Where the lead leaves a waterproof servo we need a seal that also takes a 20 N tug and spares the wires from a sharp bend.

The lead is flat: three wires of 1.5 mm, side by side at 1.5 mm pitch, centred at height 2.4 above the servo's base. It passes a notch in the bottom cover's end wall. The wall is 2 mm thick, and the notch is 5.9 mm wide with its floor at height 1. The metal case closes it from above at 4.5. Just inside the case, a lip 0.9 mm thick runs up to 5.9 behind the joint's O-ring. The notch interrupts that lip, and the gap must be filled.

Outside, the tray leaves a space 8 mm wide and 5 mm long. Expect mud and a short dunk. 20,000 a year.

Sealing against both a wall and three wires asks for a soft part, so this is moulded TPE, with a slide to form the wires' way.

The neck is 6.2 mm wide in the 5.9 notch and reaches 0.15 below its floor, so it is squeezed on three sides. A tongue on it continues the lip up to 5.9 and backs the O-ring across the gap.

Inside the wall, a flange 7.6 wide and 0.9 thick takes the tug. It overlaps the notch by 0.85 mm a side: 20/(2 × 0.85 × 3.5) = 3.4 MPa, which needs a pull test in so soft a material. Outside, a 6.7 × 3.6 mm collar overlaps the notch's sides and stops the grommet from being pushed in.

A 3 mm taper, down to 5.5 × 2.7, lets the lead bend gradually. The bores are 1.3 mm at the tip, where they grip and seal the 1.5 mm wires, and widen inward. A 0.5 mm slit joins them for the lead's webs.

With friction alone, the wires would slip before the flange has its 20 N: the bores are stretched 9% on average, which in a TPE of 5 MPa modulus presses at some 0.2 MPa, and 0.2 × (3 × π × 1.5 × 7) × 0.5 = 10 N. The solder joints would take the rest. So the wires are bonded into the inner 3 mm of the bores, with primer and cyanoacrylate: 20/(3 × π × 1.5 × 3) = 0.5 MPa, where such a joint holds about 1, and the taper stays supple. The bores are primed before the lead is threaded. The grommet waits further out on the lead until the soldering inside the case is done; then the wires are wetted where those 3 mm will lie, and it slides home over them. The lead needs PVC insulation, as silicone wouldn't bond, and the pull test tries the bond too.

The model, in CadQuery:

```python
"""Grommet."""

import math

import cadquery as cq

LENGTH = 40
CASE_Z0 = 4.5
CORE_DRAFT = 0.6
FIT = 0.05  # a side, between the bottom cover's lip and the case
REBATE_WALL = 1.05
REBATE_L = LENGTH - 2 * REBATE_WALL
SPIGOT_L = REBATE_L - 2 * FIT
RIM_T = 0.9
FLOOR_T = 1
LIP_Z = 5.9
WIRE_D, WIRE_Z = 1.5, 2.4  # 22 AWG
WIRE_GRIP, WIRE_WEB = 1.3, 0.5  # the grommet's bores, and the slit between them
NECK_W, NECK_SQUEEZE, FLANGE_W, FLANGE_T = 5.9, 0.15, 7.6, 0.9
COLLAR_W, COLLAR_H, COLLAR_T = 6.7, 3.6, 1.1
TAPER_L, TAPER_ROOT, TAPER_TIP = 3, (6.2, 3.1), (5.5, 2.7)
SEAM_W, SEAM_H = 0.4, 0.1  # the raised seam down each narrow side


def grommet_bore():
    """Way for the flat lead, tight on each wire at the tip, where it seals and grips"""
    tip_x = LENGTH / 2 + COLLAR_T + TAPER_L
    length = tip_x - (SPIGOT_L / 2 - RIM_T - FLANGE_T)
    growth = length * math.tan(math.radians(CORE_DRAFT))
    bore = (
        cq.Workplane(cq.Plane(origin=(tip_x, 0, WIRE_Z), xDir=(0, 1, 0), normal=(-1, 0, 0)))
        .rect(2 * WIRE_D, WIRE_WEB)
        .workplane(offset=length)
        .rect(2 * (WIRE_D + growth), WIRE_WEB + 2 * growth)
        .loft()
    )
    for k in (-1, 0, 1):
        bore = bore.union(
            cq.Workplane(
                obj=cq.Solid.makeCone(
                    WIRE_GRIP / 2,
                    WIRE_GRIP / 2 + growth,
                    length,
                    cq.Vector(tip_x, k * WIRE_D, WIRE_Z),
                    cq.Vector(-1, 0, 0),
                )
            )
        )
    return bore


wall_x, collar_x = SPIGOT_L / 2 - RIM_T, LENGTH / 2 + COLLAR_T
grommet = (
    cq.Workplane("YZ", origin=(LENGTH / 2, 0, WIRE_Z))
    .rect(COLLAR_W, COLLAR_H)
    .extrude(COLLAR_T)
    .edges("|X")
    .fillet(0.4)
    .faces(">X")
    .edges()
    .fillet(0.2)
)

root, tip = (cq.Sketch().rect(*size).vertices().fillet(0.4) for size in (TAPER_ROOT, TAPER_TIP))
taper = (
    cq.Workplane("YZ", origin=(collar_x, 0, WIRE_Z))
    .placeSketch(root, tip.moved(cq.Location(cq.Vector(0, 0, TAPER_L))))
    .loft()
)
grommet = grommet.union(taper)

# raised seam
sides = [
    (LENGTH / 2 + 0.2, COLLAR_W),
    (collar_x - 0.2, COLLAR_W),
    (collar_x, TAPER_ROOT[0]),
    (collar_x + TAPER_L, TAPER_TIP[0]),
]
seam = (
    cq.Workplane("XY", origin=(0, 0, WIRE_Z))
    .polyline([(x, j * (width / 2 + SEAM_H)) for j in (-1, 1) for x, width in sides[::-j]])
    .close()
    .extrude(SEAM_W / 2, both=True)
)
grommet = grommet.union(seam)

neck_w, foot = NECK_W + 2 * NECK_SQUEEZE, FLOOR_T - NECK_SQUEEZE
for x0, x1, width, z0, z1 in (
    (wall_x, LENGTH / 2, neck_w, foot, CASE_Z0),  # neck, squeezed into the notch
    (wall_x, SPIGOT_L / 2, neck_w, foot, LIP_Z),  # carries the lip on behind the seal
    (wall_x - FLANGE_T, wall_x, FLANGE_W, FLOOR_T, CASE_Z0),  # takes the lead's pull
):
    grommet = grommet.union(
        cq.Workplane("XY", origin=((x0 + x1) / 2, 0, z0)).box(
            x1 - x0, width, z1 - z0, centered=(True, True, False)
        )
    )

grommet = grommet.cut(grommet_bore())  # the wires are bonded into its inner 3 mm

result = grommet
```
